A drone's folding arm is locked by a sleeve that bridges the split between a fixed fork and the swinging socket. Measure outward from the fork's seat face. The fork's nose is a cone, 46.2 mm across at the face, narrowing at 15° a side over 6 mm. A 32.3 mm high slot for the socket splits the nose and the seat face into an upper and a lower cheek. The socket is 43.8 mm across up to 8 mm, has an M40 x 2 thread from 12 to 25 mm and a 36 mm tail to 58 mm. In the tail a greased O-ring at 43 mm stands 0.35 mm proud, and a circlip at 53 mm keeps the sleeve captive. Gloved hands turn it, without tools, and it must back off 8 mm. Peak thrust bends the joint with 22.6 N·m. It works in rain, dust and spray, and we need 2,400 a year.

The sleeve is turned from 6061 tube and hard anodised, so that aluminium doesn't gall on aluminium in a thread used every day.

From the seat outward, the mouth opens to 46.45 mm with the same 15° cone as the nose, so it pulls in an arm that was left slightly folded. The thread runs from 10 to 21 mm. Behind it the bore opens to 45.5 mm, which clears the end of the socket's thread. Where the sleeve carries load, its wall is thinnest at the mouth's edge, 1.2 mm under the grip flutes. The rim bears only on the fork's two cheeks, and thrust presses it on the upper one. If the hinge pin takes the pull at mid-height, 21 mm below, 22.6 N·m makes a push of about 1,070 N on 46 mm² of rim. Even there that gives only about 23 MPa, where 6061-T6 yields at about 275 MPa.

A 36.2 mm land then runs on the tail and over the O-ring, whose drag keeps the sleeve from shaking loose. The land ends at 45 mm, so after 8 mm of travel it meets the circlip at 53 mm. The last stretch opens to 49 mm to let circlip pliers in. For gloves there are 24 shallow flutes and a 53 mm rim to pull against.

The part in FreeCAD (millimetres):

```python
"""Lock collar."""

from math import cos, radians, sin, tan

import FreeCAD as App
import Part
from FreeCAD import Vector

NOSE_D = 46.2
NOSE_TAPER = 15
LOCK_D = 40
COLLAR_D, COLLAR_L, RIM_D, RIM_X = 50, 58, 53, 42
MOUTH_D, MOUTH_L, MOUTH_PLAY, NUT_END = 44.25, 10, 0.25, 21
UNDERCUT_D, LAND_START, LAND_END, LAND_D = 45.5, 33.5, 45, 36.2
SKIRT_D = 49                    # room for the circlip's lugs and pliers
FLUTES, FLUTE_R, FLUTE_DEPTH, FLUTE_L = 24, 6, 0.6, 41

ORIGIN, AXIS_X = Vector(0, 0, 0), Vector(1, 0, 0)


def half_section(points):
    corners = [Vector(x, y, 0) for x, y in points]
    return Part.Face(Part.makePolygon(corners + corners[:1]))


COLLAR_OUTSIDE = [(0, COLLAR_D - 0.6), (0.3, COLLAR_D), (RIM_X, COLLAR_D), (RIM_X + (RIM_D - COLLAR_D) / 2, RIM_D), (COLLAR_L - 1, RIM_D), (COLLAR_L, RIM_D - 2)]
COLLAR_MOUTH = [(0, NOSE_D + MOUTH_PLAY), ((NOSE_D + MOUTH_PLAY - MOUTH_D) / 2 / tan(radians(NOSE_TAPER)), MOUTH_D), (MOUTH_L, MOUTH_D), (MOUTH_L, LOCK_D),
                (NUT_END, LOCK_D), (NUT_END, UNDERCUT_D), (LAND_START, UNDERCUT_D), (LAND_START, LAND_D + 1), (LAND_START + 1, LAND_D)]
COLLAR_SKIRT = [(LAND_END, LAND_D), (LAND_END, SKIRT_D), (COLLAR_L, SKIRT_D)]

section = half_section([(x, d / 2) for x, d in COLLAR_OUTSIDE + (COLLAR_MOUTH + COLLAR_SKIRT)[::-1]])
collar = section.revolve(ORIGIN, AXIS_X, 360)

flute = Part.makeCylinder(FLUTE_R, FLUTE_L, Vector(0, COLLAR_D / 2 - FLUTE_DEPTH + FLUTE_R, 0), AXIS_X)
for i in range(FLUTES):
    collar = collar.cut(flute.rotated(ORIGIN, AXIS_X, i * 360 / FLUTES))

result = collar
Part.show(result)
```
